This part joins five air hoses to a pump socket and sits in the front of a soft plug body. Datum: the plug's front face, on the axis of the middle hose.

Ahead of it are five soft silicone ports of 3.8 mm bore at 6.2 mm pitch. A keyway 3 x 4.6 mm, 14 mm deep, is centred 17.1 mm to one side. Behind it are five hoses, 5 mm outside and 3 mm bore, at the same pitch.

The body has a seat 32 x 7.2 mm, from 1 to 3.5 mm behind the datum. A springy lip in front of it overhangs by 0.4 mm all round, and the part goes in past that lip. A notch 4.2 mm high leads from the seat towards the keyway, out to 18.5 mm.

Air runs from -80 to +150 kPa. Pushed in reversed with 100 N, no nozzle may enter a port. It is plugged in daily. Volume is 20,000 a year.

One acetal moulding carries nozzles, hose barbs and keys. Acetal is stiff, slides well in silicone and stands daily plugging.

The nozzles are plain, 12 mm long, tapering from 4.2 to 4.0 mm, so the 3.8 mm ports seal on them. A 0.8 mm fillet strengthens each root. Behind, 7 mm nipples of 3.5 mm with a 3.9 mm barb stretch the 3 mm hose. The bore narrows to 1.2 mm at the barb, which leaves 0.9 mm of wall at its thin end.

The bar fills the seat at 32 x 7.2 x 2.5 mm. Its rear edges are chamfered by 0.7 mm, more than the lip's overhang, so they lead it in.

Two keys, each 2.6 x 4.2 mm, stand on ears through notches, 17.1 mm to either side of the middle and both 1.5 mm to the same side of the nozzles' plane. At 13 mm they are longer than the nozzles and strike first when reversed: both land 3 mm off their keyways, one beyond each end of the row of nozzles, so a push between them can't tip the plug towards either end of the row. A single key misses that need: a push in the middle tips the plug about it, and the farthest nozzle, 29.5 mm from the key and 1 mm shorter, reaches its port at atan(1 / 29.5) = 2°. Two keys in the nozzles' plane would fit either way round.

The reversed plug can still tip over its flat side, about the keyways' edges 0.8 mm from the nozzles' plane. Even a straight push in the middle tips it that way, as it passes 0.8 mm beyond those edges: at 100 N only the hand resists the 100 x 0.8 = 80 N mm. The nozzles' rims, up to 2.5 mm from those edges, reach the ports only at atan(1 / 2.5) = 22°; a straight push and one tilted that way both need a test.

The pump socket's designer is asked for a second keyway, 3 x 4.6 mm and 14 mm deep, 17.1 mm to the other side, and the body's designer for a second notch, 4.2 mm high and out to 18.5 mm. Both keyways and both notches must be centred 1.5 mm to the keys' side of the nozzles' plane, and both notches must cut the lip from 15 mm off the middle, where the ears' square rear edges begin; without them the bar doesn't fit. Without its slight taper a key would buckle at π² x 2,800 x 6.15 / (4 x 14²) = 217 N.

A slide forms the nozzles without a parting line. The steel between each key and the nearest nozzle is only 1.3 mm thick, and about 0.5 mm at the root fillet, the mould's weak spots.

The part in CadQuery (millimetres):

```python
"""Nozzle bar."""

import math
import cadquery as cq

NIPPLE_D, BARB_D, NIPPLE_L, BORE_D = 3.5, 3.9, 7.0, 1.6  # for 5 x 3 hose
LEAD_IN = 0.3

DIGITS = ("thumb", "index", "middle", "ring", "little")
HOSE_BORE = 3.0
PORT_PITCH = 6.2
LANES = range(len(DIGITS))
PLUG_W = 37.0
NOZZLE_D, NOZZLE_L, NOZZLE_DRAFT, NOZZLE_FILLET = 4.2, 12.0, 0.5, 0.8
THROAT_D = 1.2  # a nozzle's bore at its barb, the narrowest place of an air line
BAR_T, BAR_W, BAR_H = 2.5, 32.0, 7.2  # the bar that carries the nozzles
LIP_T, LIP_OVER = 1.0, 0.4  # the body's lip, behind which the bar snaps
BAR_REAR = LIP_T + BAR_T
KEY_T, KEY_W, KEY_L = 2.6, 4.2, 13.0
KEY_RISE = 1.5  # both keys stand so far to one side of the nozzles' plane, and miss their keyways when reversed
KEY_ENDS = (1, -1)  # the little finger's end of the plug, and the thumb's


def nipple(face, way):
    """A barbed nipple for the hose, as (x, diameter) from its face outward."""
    return [(face + way * x, d) for x, d in ((0, NIPPLE_D), (NIPPLE_L - 2.7, NIPPLE_D), (NIPPLE_L - 2.6, BARB_D), (NIPPLE_L, HOSE_BORE))]


def lane_y(lane):
    """Lane 0 is the thumb's."""
    return (lane - (len(LANES) - 1) / 2) * PORT_PITCH


def port(*points):
    profile = [(points[0][0], 0), *((x, d / 2) for x, d in points), (points[-1][0], 0)]
    return cq.Workplane("XY").polyline(profile).close().revolve(360, (0, 0, 0), (1, 0, 0))


def key(x, end):
    """The key at one end of the plug."""
    y = end * ((PLUG_W - KEY_T) / 2 - 0.1)
    return cq.Workplane("ZY", origin=(x, y, KEY_RISE)).rect(KEY_W, KEY_T).extrude(x + KEY_L, taper=NOZZLE_DRAFT)


def bar_ear(front, side, end):
    """The bar reaches out to each key through a notch in the body. Both lie off its middle, so it fits only one way round."""
    inner = BAR_W / 2 - 1
    return (
        cq.Workplane("YZ", origin=(front, end * (inner + side) / 2, KEY_RISE))
        .rect(side - inner, KEY_W)
        .extrude(BAR_REAR - front)
    )


tip = NOZZLE_D - 2 * NOZZLE_L * math.tan(math.radians(NOZZLE_DRAFT))
nozzle = port((-NOZZLE_L, tip - 2 * LEAD_IN), (LEAD_IN - NOZZLE_L, tip), (0, NOZZLE_D), (LIP_T, NOZZLE_D))
barb = port(*nipple(BAR_REAR, 1))
airway = port((-NOZZLE_L, BORE_D + 0.05), (BAR_REAR + NIPPLE_L, THROAT_D))

bar = (
    cq.Workplane("YZ", origin=(LIP_T, 0, 0))
    .rect(BAR_W, BAR_H)
    .extrude(BAR_T)
    .faces(">X")
    .edges()
    .chamfer(LIP_OVER + LEAD_IN)
)
for lane in LANES:
    offset = (0, lane_y(lane), 0)
    bar = bar.union(nozzle.translate(offset)).union(barb.translate(offset))
bar = (
    bar.edges("%CIRCLE")
    .filter(lambda e: abs(e.Center().x - LIP_T) < 0.01)
    .fillet(NOZZLE_FILLET)
)
for lane in LANES:
    bar = bar.cut(airway.translate((0, lane_y(lane), 0)))
for end in KEY_ENDS:
    bar = bar.union(bar_ear(LIP_T, PLUG_W / 2 - 0.1, end))
for end in KEY_ENDS:
    bar = bar.union(key(LIP_T, end))
bar = bar.faces("<X").edges().chamfer(2 * LEAD_IN)

result = bar
```
